Two sealed ball bearings, 10 x 22 x 6 mm, carry the axle of a rover's wheel in a common 22 mm bore. This part keeps their outer rings apart: measured from the inboard bearing's facing side, the other bearing begins at 7 mm. The outer rings offer flat faces between 18.8 and 21.4 mm diameter, and the rubber seals lie just inside. An M4 set screw enters the axle radially at 3.5 mm, through a 5.5 mm port in the housing, and must pass this part too. Side thrust on the wheel reaches 110 N either way. The part doesn't turn in service, the space is sealed against sand, and eight are needed a year.

The thrust has to pass from one outer ring to the other without touching seals or axle, so the part is a plain ring. Its length is 7 mm. The 19 mm bore stays outside the seals, and the 21.9 mm outside diameter slips into the 22 mm housing without a press.

That leaves a wall of 1.45 mm. At the port the section is about 87 mm², so 110 N gives 1.3 MPa. Strength doesn't call for steel, and 6061 tube is light and quick to turn, part off and face to length.

One radial hole, 4.4 mm across at mid-length, lets the M4 screw and its key through. The fitter turns the ring until this hole lines up with the housing's port.

The part in CadQuery (millimetres):

```python
"""Bearing spacer."""

import cadquery as cq

WHEEL_BEARING = (10, 22, 6)
SPACER_L = 7
AXLE_SCREW = 4

SPACER_D, SPACER_BORE = WHEEL_BEARING[1] - 0.1, 19
SPACER_PORT = AXLE_SCREW + 0.4

port = (
    cq.Workplane("YZ", origin=(0, 0, SPACER_L / 2))
    .circle(SPACER_PORT / 2)
    .extrude(SPACER_D)
)

spacer = (
    cq.Workplane("XY")
    .circle(SPACER_D / 2)
    .circle(SPACER_BORE / 2)
    .extrude(SPACER_L)
    .cut(port)
)

result = spacer
```
